A pool hose must be able to untwist on its cleaner. The hose cone therefore turns on the stem of a tilting ball, and this collar is what ties the cone to the stem.

Heights are above the ball's centre. The stem is 35 mm across. A PTFE washer, 45 mm across, offers its face at 19 mm, and a circlip sits at 26.3 mm. The cone's foot comes down to 23 mm and is 64.4 mm across. Inside it has a 59.7 mm bore with a groove of 60.5 mm between 26.4 and 27.6 mm. Slots in its lower edge, 2 mm high, take a screwdriver.

When the ball tilts by 20°, the fixed socket comes up to 17 mm under the collar, and its side reaches 30 mm from the centre, or 38 mm at two screw lugs, which lie below the ball's centre. Grit should be kept out of that gap. People pull and push the hose with 100 N. The dealer must get the cone off again. Chlorinated water, sun; 20,000 a year.

The collar is a water-run bearing and one half of a snap joint, so I choose moulded acetal. It must be a copolymer grade stabilised against sun and chlorine, as plain acetal turns brittle in them.

Its hub is 7 mm high with 0.25 mm of play on the stem. It ends 0.3 mm under the circlip, so it turns freely. A pull goes up into the circlip, a push down into the washer. A 2 mm web joins the hub to the rim.

The rim stands up into the cone's foot, with a bead 0.4 mm high that snaps into the groove. The bead's holding flank slopes at about 45°, so the cone can be levered off again. Whether it also holds 100 N has to be tested. The foot rests on a ledge at 23 mm of the same 64.4 mm diameter, and the push goes through there.

Below the ledge a skirt reaches down to 13 mm, to shield the gap. Its inner edge is 31.4 mm from the ball's centre, so it clears the socket's side by over 1 mm at full tilt. Its lowest point is then still 1.8 mm above the ball's centre, so it passes over the screw lugs.

The model, in CadQuery:

```python
"""Swivel collar. It turns with the cone, between the washer and the circlip."""

import cadquery as cq

THIN = 2
PLAY = 0.25  # on the diameter of a water-lubricated bearing
LEAD = 0.4
COLLAR_Z = 19
SLOT_Z = 23
STEM_R = 17.5
HUB_TOP = 26
SNAP_R, BEAD, BEAD_Z = 29.8, 0.4, 26.4  # the cone's rim snaps over a bead on the collar
CONE_FLARE_R = 32.5

bore, web, rim, top = STEM_R + PLAY / 2, COLLAR_Z + THIN, CONE_FLARE_R - 0.3, BEAD_Z + 1.5
result = (
    cq.Workplane("XZ")
    .polyline([(bore + LEAD, COLLAR_Z), (28.4, COLLAR_Z), (28.6, 13), (30.4, 13), (rim, SLOT_Z - 0.5), (rim, SLOT_Z - 0.1), (SNAP_R, SLOT_Z),
               (SNAP_R, BEAD_Z - BEAD), (SNAP_R + BEAD, BEAD_Z), (SNAP_R - 0.2, top), (SNAP_R - 1.6, top), (SNAP_R - 1.7, web),
               (bore + THIN + 0.1, web), (bore + THIN, HUB_TOP), (bore, HUB_TOP), (bore, COLLAR_Z + LEAD)])
    .close()
    .revolve(360, (0, 0), (0, 1))
)
```
